- The shaft on which the front half of a mower rolls against the rear half, 5 degrees each way.
- Datum: the front half's wall, on the roll axis; distances run rearward.
- Wall: 24 mm opening, four 5.5 mm holes on a 54 mm circle. Room round it: 68 mm across.
- Rear half: two plain bearings, 30 mm bore, 16 mm long, with thrust faces at 8 and 94 mm. A 30 × 42 × 1 washer runs on the second.
- An O-ring in the rear half, 25.6 mm from the wall, wipes the shaft.
- A 7 mm cable runs along the axis and must stay dry.
- Nothing beyond 110 mm.
- Bending: 62 N m, from a blow on one end of the bumper. The halves must not pull apart.
- Mud and hose water; 2,000 a year.

Bending and a cable through the middle ask for a tube. With a 29.92 mm journal and a 22 mm bore the section modulus is about 1,860 mm³, so 62 N m gives 33 MPa, far below what 6061-T6 bears. Steel would only add mass. Hard anodising gives the polymer bearings and the O-ring a surface that wears slowly.

It is turned from bar in one piece with its flange, 66 mm across and 8 mm thick, which reaches exactly to the first thrust face. A recess in the flange's front, 1.5 mm deep, takes an O-ring that seals the bore to the wall.

A groove for a standard 30 mm circlip starts at 95.5 mm, just behind the washer, and keeps the halves together. The washer's thickness can be picked to set the end play. The last 3 mm taper at 20 degrees, so that the shaft's end enters the O-ring without cutting it. The circlip groove then passes through the same O-ring, and its sharp edges, 0.66 mm high, can nick it. So for assembly the groove is filled with a split plastic ring, 1.5 mm wide and at most 29.9 mm across to pass the bearings, which is taken off once it comes out behind the second one.

CAD program (CadQuery, mm):

```python
"""Pivot."""

import cadquery as cq

SEAL_DEPTH = 1.5
NECK_Y = -30.5
NECK_FRONT = -44
NECK_BACK = 38
PIVOT_D = 30
PIVOT_BORE = 22
PIVOT_FLANGE_D = 66
PIVOT_FLANGE = 8
PIVOT_BOLT_R = 27
PIVOT_Y = NECK_Y + NECK_FRONT - 2 - PIVOT_FLANGE
PIVOT_GROOVE = NECK_Y + NECK_BACK + 3.5 - PIVOT_Y
PIVOT_RECESS = 30.4

PIVOT_PROFILE = [(PIVOT_FLANGE_D / 2 - 0.5, 0), (PIVOT_FLANGE_D / 2, 0.5), (PIVOT_FLANGE_D / 2, PIVOT_FLANGE - 0.5), (PIVOT_FLANGE_D / 2 - 0.5, PIVOT_FLANGE), (PIVOT_D / 2 - 0.04, PIVOT_FLANGE),
                 (PIVOT_D / 2 - 0.04, PIVOT_GROOVE + 4), (PIVOT_D / 2 - 1.14, PIVOT_GROOVE + 7)]  # a 20 degree lead-in for the O-ring
CIRCLIP_GROOVE = (28.6, 1.6)  # DIN 471 for a 30 shaft

r, top = PIVOT_BORE / 2, PIVOT_PROFILE[-1][1]
pivot = (
    cq.Workplane("XZ")
    .polyline([(r, SEAL_DEPTH), (PIVOT_RECESS / 2, SEAL_DEPTH), (PIVOT_RECESS / 2, 0), *PIVOT_PROFILE, (r + 1, top), (r, top - 1)])
    .close()
    .revolve(360, (0, 0, 0), (0, 1, 0))
)
circlip_groove = (
    cq.Workplane("XY", origin=(0, 0, PIVOT_GROOVE))
    .circle(PIVOT_D)
    .circle(CIRCLIP_GROOVE[0] / 2)
    .extrude(CIRCLIP_GROOVE[1])
)
bolt_holes = (
    cq.Workplane("XY")
    .polarArray(PIVOT_BOLT_R, 45, 360, 4)
    .circle(5.5 / 2)
    .extrude(PIVOT_FLANGE)
)

result = pivot.cut(circlip_groove).cut(bolt_holes)
```
